A robot's turret must turn a full ±180° and then be stopped, so a loose lever on the fixed base is thrown from side to side by a dog under the turret. The lever swings on a fixed upright pin, 16 mm in diameter and 25 mm long above its seat. From that pin's axis, the 28 mm wide dog begins 100 mm away, toward the turret's axis, and hangs down to 2 mm above the seat; the turret's neck begins at 170 mm. Two elastic pads, 46 mm long and 24 high, are centred 85 mm from the pin. Their faces stand parallel to lines at ±18° to the middle, 11 mm beyond them. At the drive's peak the dog pushes with about 24 kN. Need: 300 a year, for dusty halls.

The lever passes 24 kN from the dog to a pad. The dog's corner meets it about 100 mm from the pin, and the pad lies behind it from 62 to 108 mm. The load therefore goes nearly straight across the lever, with little bending, and the pin takes only a small share.

I mill it from a block of C45, which resists denting at the dog's corner; 300 a year don't pay for a forging die. The arm is 22 mm wide, to lie flat on either pad at 18°, and 24 mm high, the pads' own height. That also leaves 1 mm of end play on the 25 mm pin, so the lever swings freely.

It reaches 122 mm from the pin, 22 mm past the dog's outer end. Round the 16 mm reamed hole the head widens to 40 mm. Zinc keeps rust off its outside. The bore is masked for its fit and stays bare, so it must be greased before the lever goes on the pin, or rust could freeze it there.

The model, in build123d:

```python
"""Stop lever."""

from dataclasses import dataclass
from build123d import *

CLEARANCE = {3: 3.4, 4: 4.5, 5: 5.5, 6: 6.6, 8: 9, 10: 11, 12: 13.5, 16: 18, 20: 22}
COUNTERBORE = {4: 8, 5: 10, 6: 11, 8: 15, 10: 18, 12: 20, 20: 42}
UP, DOWN = (Align.CENTER, Align.CENTER, Align.MIN), (Align.CENTER, Align.CENTER, Align.MAX)


def outline(points, radius=0):
    """A polygon with round corners; a point's third number is its own radius."""
    area = sum(a[0] * b[1] - a[1] * b[0] for a, b in zip(points, [*points[1:], points[0]]))
    with BuildSketch(mode=Mode.PRIVATE) as sketch:
        Polygon(*(p[:2] for p in points[::1 if area > 0 else -1]), align=None)
        for x, y, *own in points:
            if size := own[0] if own else radius:
                fillet(sketch.vertices().sort_by_distance((x, y, 0))[0], size)
    return sketch.sketch


@dataclass
class Holes:
    """Clearance holes for screws of that size. The heads bear on the plane, in counterbores `sink` high."""
    plane: Plane
    points: list
    size: float
    depth: float
    sink: float = 0

    @property
    def d(self):
        return CLEARANCE[self.size]

    @property
    def counterbore(self):
        return COUNTERBORE[self.size]

    @property
    def places(self):
        return [self.plane.location * Pos(*point) for point in self.points]

    def cut(self):
        with Locations(*self.places):
            Cylinder(self.d / 2, self.depth, align=DOWN, mode=Mode.SUBTRACT)
            if self.sink:
                Cylinder(self.counterbore / 2, self.sink, align=UP, mode=Mode.SUBTRACT)


@dataclass
class Reamed(Holes):
    """H7 holes. A blind one is drilled a little deeper than it is reamed."""
    through: bool = False

    @property
    def d(self):
        return self.size

    @property
    def pilot(self):
        return round(self.size - 0.2, 1), self.depth + 1

    def cut(self):
        super().cut()
        if not self.through:
            with Locations(*self.places):
                Cylinder(self.pilot[0] / 2, self.pilot[1], align=DOWN, mode=Mode.SUBTRACT)


def machine(features):
    for feature in features.values():
        feature.cut()


CENTRE = [(0, 0)]


def plate(points, radius, thickness, *feature_sets):
    with BuildPart() as piece:
        extrude(outline(points, radius), thickness)
        for features in feature_sets:
            machine(features)
    return piece.part


LEVER_LENGTH = 122
LEVER_WIDTH = 22
LEVER_HEIGHT = 24
LEVER_CUTS = {"pivot hole": Reamed(Plane.XY.offset(LEVER_HEIGHT), CENTRE, 16, LEVER_HEIGHT, through=True)}
LEVER_OUTLINE = [(-20, -20, 18), (22, -20, 12), (40, -LEVER_WIDTH / 2, 20), (LEVER_LENGTH, -LEVER_WIDTH / 2, 8),
                 (LEVER_LENGTH, LEVER_WIDTH / 2, 8), (40, LEVER_WIDTH / 2, 20), (22, 20, 12), (-20, 20, 18)]

result = plate(LEVER_OUTLINE, 0, LEVER_HEIGHT, LEVER_CUTS)
```
